- Two push rods move a robot's foot. This part stands on the heel and takes their lower ends.
- Datum: ankle centre; x forward, y sideways, z up.
- Rod-end balls: centres at x = −52.3, y = ±37.5, z = 17. Each is 13 mm wide and held by an M6 screw from outside.
- Foot plate: top at z = −33, ending at x = −58 behind; M4 threads at x = −31.5 and −41, y = ±12.5.
- The ankle's bracket stands on the same plate, forward of x = −23.
- Each rod pushes or pulls up to 1,260 N, with the foot fully pitched and rolled. Both act together for pitch, and against each other for roll, then with up to 78 N m.
- Yearly need: 200. Indoor use.

The balls sit wide apart and the plate is narrow at the heel, so the part is a T: a 6 mm foot, one upright web and a crossbar. It is milled from a 7075 block in four set-ups.

The crossbar is 12 mm thick and 62 long, so its ends meet the balls at y = ±31, with a blind M6 thread in each. It bends most where it leaves the web: 1,260 × 31.5 mm over a section modulus of 170 mm³ is 233 MPa.

Roll twists the post sideways. The web is 12 mm thick and about 14 wide just under the bar: 78,000/(14 × 12²/6) = 232 MPa. Below that it widens toward the foot.

Four countersunk M4 screws hold the foot down, two on each side of the web, where a driver can reach them.

CAD program (CadQuery, mm):

```python
"""Heel post. Takes the two push rods"""

from math import acos, atan2, cos, dist, pi, radians, sin, tan
import cadquery as cq

ANKLE_LEVER, ANKLE_PHASE, ROD_X = 55, 18, 37.5  # the heel lever's length and its rise in degrees; the rods' distance from the middle


def polar(radius, angle):
    return radius * cos(radians(angle)), radius * sin(radians(angle))


PILOT = 1  # with ANKLE_CRANK, the length of thread that each M6 screw holds
HEEL = polar(ANKLE_LEVER, ANKLE_PHASE)  # backward, up
ANKLE_CRANK = 6
BALL_HALF = 6.5
PAD_TOP = -27
PLATE_TOP = -33

x, z = -HEEL[0], HEEL[1]

# the pad, with countersunk holes for M4 screws
post = (
    cq.Workplane("XY", origin=(0, 0, PLATE_TOP))
    .polyline([(-26.5, -19), (-26.5, 19), (-55, 18), (-55, -18)])
    .close()
    .extrude(PAD_TOP - PLATE_TOP)
    .edges("|Z")
    .fillet(5)
    .faces(">Z")
    .workplane(origin=(0, 0, PAD_TOP))
    .pushPoints([(px, py) for px in (-31.5, -41) for py in (-12.5, 12.5)])
    .cskHole(4.5, 9, 90)
)

# the web: its sides are tangent to the round top, and the front one also to the hollow at its foot
top, foot = (x, z), (-33, PAD_TOP + 4)
back = atan2(PAD_TOP - z, -55 - x) - acos(7 / dist(top, (-55, PAD_TOP)))
front = atan2(z - foot[1], x - foot[0]) - acos(-(7 + 4) / dist(top, foot))
middle = (front + pi / 2) / 2
web = (
    cq.Workplane("XZ")
    .moveTo(-55, PAD_TOP)
    .lineTo(-33, PAD_TOP)
    .threePointArc(
        (foot[0] - 4 * cos(middle), foot[1] - 4 * sin(middle)),
        (foot[0] - 4 * cos(front), foot[1] - 4 * sin(front)),
    )
    .lineTo(x + 7 * cos(front), z + 7 * sin(front))
    .threePointArc((x, z + 7), (x + 7 * cos(back), z + 7 * sin(back)))
    .close()
    .extrude(6, both=True)
)

# the crossbar between the rod ends
end = ROD_X - BALL_HALF
bar = cq.Workplane("XZ", origin=(x, 0, z)).circle(6).extrude(end, both=True)

# blind M6 holes with their drill's run-out and point
d, pitch = 6, 1
core = d - pitch
full = end - ANKLE_CRANK - PILOT - 1.5 * pitch
tapped = (
    cq.Workplane("XY", origin=(x, 0, z))
    .polyline([
        (0, end + 1),
        (d / 2, end + 1),
        (d / 2, full),
        (core / 2, full),
        (core / 2, full - 2 * pitch),
        (0, full - 2 * pitch - core / 2 * tan(radians(20))),
    ])
    .close()
    .revolve(360, (0, 0), (0, 1))
)

result = post.union(web).union(bar).cut(tapped).cut(tapped.mirror("XZ"))
```
